This is the front plate of a welded beam that swings up through 135° to fold sheet, 60 a year. From the beam's middle, the bend line and the table's surface, it carries a 3100 mm rail, 12 mm thick, whose back lies in the bend line's plane down to 55 mm; under it a 15 mm strip rests on 13 eccentric cams, 250 mm apart and 88 mm down, with heads 36 x 10 mm, 1.5 mm throw and 25 mm journals, while a 40 mm square bar adjoins 20 mm behind the bend line, 73 to 113 mm down, and post guides adjoin at ±1575 mm. The rail presses down with an estimated 157 kN, 12 kN a cam, still to be tested; formed edges hang close in front of it, and behind it there is room only lower than 20 mm and to 30 mm back.

The beam hangs between its ends and bends most in the middle, so the plate is 371 mm deep there and 200 mm at the ends. It is flame cut from 30 mm S355. The rail's seat, pockets and bores are milled after welding, which would move them.

- **Seat:** cut 10 mm deep, so that the 12 mm rail stands 2 mm proud and hanging edges clear the plate.
- **Lip:** the 20 mm left behind the rail takes its M12 screws. It ends 24 mm under the table, 4 mm below the limit.
- **Cam pockets:** 41 mm wide and 10 mm deep. A turning head sweeps 36 + 2 x 1.5 = 39 mm and lies flush.
- **Cam bores:** 12 kN on about 25 x 17.5 mm is 27 MPa on average. The strip loads the heads about 5 mm in front of the bores, 14.75 mm from the middle of the bearing length, which makes 27 x (1 + 6 x 14.75 / 17.5) = 164 MPa at the mouth. S355 of this thickness yields at 345 MPa, so the journals can bear directly in the plate.
- **Strip's screw holes:** 8.5 mm for M5, which lets the strip rise by the cams' full 3 mm.

The part in build123d (millimetres):

```python
"""Folding beam plate.

x runs from the beam's middle, y from the bend line to the rear, z up from the floor; the table's surface is at z = 910.
"""

from build123d import *

SIDES = (-1, 1)  # left, right
RIGHT = (1, 0, 0)
REAR = (0, 1, 0)
CUT = Mode.SUBTRACT
STANDING = (Align.CENTER, Align.CENTER, Align.MIN)
LEAD_IN = 1
WORK_HALF = 1550
TOOL_SCREW_X = [250 * k for k in range(-6, 7)]
RAIL_FOOT = 855
RAIL_SCREW_Z = 872
CROWN_FOOT = 840
CAM_D, CAM_THROW = 36, 1.5  # 3 of crowning in all
CAM_JOURNAL_D = 25
CROWN_SCREW_X, CROWN_SCREW_Y, CROWN_SCREW_Z = (-1375, -875, -375, 375, 875, 1375), 19, (CROWN_FOOT + RAIL_FOOT) / 2
CROWN_WASHER_D, CROWN_WASHER_T = 15, 2  # DIN 7349
CAM_Z = CROWN_FOOT - CAM_D / 2
FOLD_FRONT, FOLD_HALF = -10, 1575
FOLD_PLATE_T = 30
CORE_FRONT = FOLD_FRONT + FOLD_PLATE_T
FOLD_END_FOOT, FOLD_FOOT, FOLD_BELLY = 637, 515, 890
RIDGE_TOP = 886
BOX_PLUG = (1420, FOLD_FRONT, 730)  # a screw shuts the hole through which the box is waxed inside
GUIDE_TOP = 837


def facing(at, way, across=None):
    """The place whose z points along way, and whose x points across."""
    way, across = Vector(way).normalized(), Vector(across or (REAR if abs(way[0]) == 1 else RIGHT))
    return Location(Plane(at, across - way * across.dot(way), way))


def block(x0, x1, y0, y1, z0, z1, mode=Mode.ADD):
    with Locations(((x0 + x1) / 2, (y0 + y1) / 2, (z0 + z1) / 2)):
        Box(abs(x1 - x0), abs(y1 - y0), abs(z1 - z0), mode=mode)


def pegs(points, way, d, length, mode=Mode.ADD):
    with Locations(*[facing(p, way) for p in points]):
        Cylinder(d / 2, length, align=STANDING, mode=mode)


def holes(points, way, d, depth):
    pegs(points, way, d, depth, CUT)


def lead_ins(points, way, d):
    with Locations(*[facing(p, way) for p in points]):
        Cone(d / 2 + LEAD_IN, d / 2, LEAD_IN, align=STANDING, mode=CUT)


def outline(corners):
    """A closed outline through (u, v) or (u, v, corner radius)."""
    points = [c[:2] for c in corners]
    if sum(a[0] * b[1] - a[1] * b[0] for a, b in zip(points, points[1:] + points[:1])) < 0:
        points.reverse()
    with BuildSketch() as sketch:
        Polygon(*points, align=None)
        for corner in corners:
            if len(corner) == 3:
                fillet(sketch.vertices().sort_by_distance((*corner[:2], 0))[0], corner[2])
    return sketch.sketch


def along_y(section, y0, y1, mode=Mode.ADD):
    """A section in (x, z)."""
    extrude(Plane.XZ.offset(-y0) * section, y1 - y0, dir=REAR, mode=mode)


def slot(length, width, centre=(0, 0), turn=0):
    with BuildSketch() as sketch:
        with Locations(centre):
            SlotOverall(length, width, rotation=turn)
    return sketch.sketch


CAM_POCKET = CAM_D + 5


def belly(over=0):
    """The beam's lower edge from left to right, or a line so far over it."""
    return [(-FOLD_HALF, FOLD_END_FOOT + over), *[(s * FOLD_BELLY, FOLD_FOOT + over, 400) for s in SIDES], (FOLD_HALF, FOLD_END_FOOT + over)]


def folding_beam_outline():
    half = [(FOLD_HALF, GUIDE_TOP), (WORK_HALF, GUIDE_TOP), (WORK_HALF, RIDGE_TOP)]
    return outline(belly() + half + [(-x, z) for x, z in reversed(half)])


with BuildPart() as part:
    along_y(folding_beam_outline(), FOLD_FRONT, CORE_FRONT)
    block(-WORK_HALF, WORK_HALF, FOLD_FRONT, 0, GUIDE_TOP, RIDGE_TOP, CUT)  # the rail's seat
    along_y(Sketch() + [slot(2 * CAM_POCKET, CAM_POCKET, (x, CAM_Z + CAM_POCKET / 2), 90) for x in TOOL_SCREW_X], FOLD_FRONT, 0, CUT)
    holes([(x, 0, RAIL_SCREW_Z) for x in TOOL_SCREW_X], REAR, 12, CORE_FRONT)
    holes([(x, 0, CAM_Z) for x in TOOL_SCREW_X], REAR, CAM_JOURNAL_D, CORE_FRONT)
    lead_ins([(x, 0, CAM_Z) for x in TOOL_SCREW_X], REAR, CAM_JOURNAL_D)
    holes([(x, 0, CROWN_SCREW_Z) for x in CROWN_SCREW_X], REAR, 5.5 + 2 * CAM_THROW, CORE_FRONT)
    holes([(x, CROWN_SCREW_Y - CROWN_WASHER_T, CROWN_SCREW_Z) for x in CROWN_SCREW_X], REAR, CROWN_WASHER_D + 2 * CAM_THROW + 1, CORE_FRONT)
    holes([BOX_PLUG], REAR, 6, FOLD_PLATE_T)

result = part.part
```
